A track's idler is a pair of discs, one on each end of a short axle. Design the disc. Zero is the face of the 6204 bearing it is clamped to, 18 mm from the track's middle.

1. Running surface 150 mm across, for a rubber track 120 mm wide, whose guide lugs (32 mm wide) pass between the discs.
2. It may press only on the bearing's inner ring.
3. The axle is 20 mm thick up to 13.5 mm, then M12 for 16 mm; a nut with a 26 mm flange clamps the disc, and needs room for a socket.
4. Behind the disc are fixed plates, flush with zero. Bolt ends and nuts on them stand out to 12 mm, centred 56 mm from the axle. The disc turns past them.
5. Up to 1 kN on the rim; mud and stones.
6. 720 a year; low mass.

720 a year is enough to pay for a gravity die, and too many to carve from solid. A356 fills thin walls and is light. Tread, boss, bore and the nut's seat are then turned, and the disc painted, with the bore, the boss's face and the nut's seat masked.

A 27 mm boss, 4 mm high, touches only the inner ring and keeps the tread 4 mm clear of the fixed plates. The 20.02 mm bore is 15 mm long, 1.5 mm more than the axle's thick part, so the nut clamps the disc. The nut sits in a dish that opens outward from 78 to 96 mm, with room for a socket.

The tread runs from 4 to 39 mm. That leaves 44 mm between two discs for the 32 mm lugs.

The back is cored out, which saves mass and makes room for the bolts. Six ribs stiffen the tread. They start at 15 mm, 3 mm beyond the bolt ends. The tread's wall is about 4 mm, the floor 6 mm. Draft is 1.5 degrees on the ribs and 1.3 degrees inside the tread, and rib roots have 2 mm fillets.

The part in build123d (millimetres):

```python
"""Idler disc."""

import math
from build123d import *

IDLER_D = 150
IDLER_BEARING = (20, 47, 14)
DISC_BOSS, DISC_BOSS_D, DISC_WIDE, DISC_SEAT, DISH_D, DISH_FLOOR_D, DISH_CORNER = 4, 27, 35, 15, 96, 78, 3
DISC_WALL, DISC_FLOOR, DISC_RIBS, DISC_RIB_CORNER, DISC_DRAFT = 3.5, 6, 6, 2, 1.5  # cored and ribbed from behind


def polar(r, degrees):
    return r * math.cos(math.radians(degrees)), r * math.sin(math.radians(degrees))


def rounded(corners):
    """A polygon from (x, y) or (x, y, radius) corners."""
    with BuildSketch() as sketch:
        with BuildLine():
            Polyline(*[c[:2] for c in corners], close=True)
        make_face()
        for c in corners:
            if len(c) > 2:
                fillet(sketch.vertices().sort_by_distance((*c[:2], 0))[0], c[2])
    return sketch.sketch


def mirrored(half):
    """The corners of a whole outline from those of its right half."""
    return half + [(-c[0], *c[1:]) for c in reversed(half)]


def chamfered(steps):
    """A lathe contour: (diameter, z) or (diameter, z, chamfer), from one end face to the other."""
    points = []
    for k, (d, z, *c) in enumerate(steps):
        if not c:
            points.append((d, z))
            continue
        for other in (k - 1, k + 1):
            if 0 <= other < len(steps):
                run = math.hypot((steps[other][0] - d) / 2, steps[other][1] - z)
                points.append((d + (steps[other][0] - d) * abs(c[0]) / run, z + (steps[other][1] - z) * abs(c[0]) / run))
            else:
                points.append((d - 2 * c[0], z))  # on an end face; a bore's mouth has a negative chamfer
    return points


def half_section(outside, inside=None):
    """What is revolved about Z."""
    inside = chamfered(inside) if inside else [(0, outside[0][1]), (0, outside[-1][1])]
    with BuildSketch(Plane.XZ) as sketch:
        with BuildLine():
            Polyline(*[(d / 2, z) for d, z in chamfered(outside) + inside[::-1]], close=True)
        make_face()
    return sketch.sketch


def rounds(shaft, d):
    return [edge for edge in shaft.edges().filter_by(GeomType.CIRCLE) if math.isclose(edge.radius, d / 2)]


DISC_BORE = IDLER_BEARING[0] + 0.02  # H7; the flange nut clamps disc and inner ring against the axle's shoulder
IDLER_DISC = ([(DISC_BOSS_D, 0), (DISC_BOSS_D, DISC_BOSS), (IDLER_D, DISC_BOSS, 2), (IDLER_D, DISC_BOSS + DISC_WIDE, 4)],
              [(DISC_BORE, 0, -0.5), (DISC_BORE, DISC_SEAT), (DISH_FLOOR_D, DISC_SEAT), (DISH_D - 6, DISC_BOSS + DISC_WIDE - 3), (DISH_D, DISC_BOSS + DISC_WIDE)])


def disc_core():
    """The room behind the dish, less its ribs."""
    top, floor, draft = DISC_BOSS + DISC_WIDE - DISC_WALL, DISC_SEAT - DISC_FLOOR, math.tan(math.radians(DISC_DRAFT))
    tread, boss = IDLER_D / 2 - DISC_WALL, DISC_BOSS_D / 2
    with BuildPart() as core:
        revolve(Plane.XZ * rounded([(boss + 1, -DISC_BOSS), (boss + 3, floor, 4), (DISH_FLOOR_D / 2 + 2, floor, 4), (DISH_D / 2 + 0.5, top, 3), (tread - DISC_WIDE * draft, top, 3), (tread, -DISC_BOSS)]), Axis.Z)
        for k in range(DISC_RIBS):
            rib = rounded(mirrored([(DISC_WALL / 2 - 0.3, DISC_SEAT, 1), (DISC_WALL / 2 - 0.3 + (top + 1 - DISC_SEAT) * draft, top + 1)]))
            extrude(Plane.YZ.rotated((0, 0, 360 * (k + 0.5) / DISC_RIBS)) * rib, IDLER_D / 2, dir=polar(1, 360 * (k + 0.5) / DISC_RIBS), mode=Mode.SUBTRACT)
        flanks = [face for face in core.faces().filter_by(GeomType.PLANE) if abs(face.normal_at().Z) < 0.1]
        fillet([edge for face in flanks for edge in face.edges() if edge.center().Z > DISC_SEAT + 2], DISC_RIB_CORNER)
    return core.part


core = disc_core()
with BuildPart() as disc:
    revolve(half_section(*IDLER_DISC), Axis.Z)
    fillet(rounds(disc, DISH_FLOOR_D), DISH_CORNER)
    add(core, mode=Mode.SUBTRACT)

result = disc.part
```
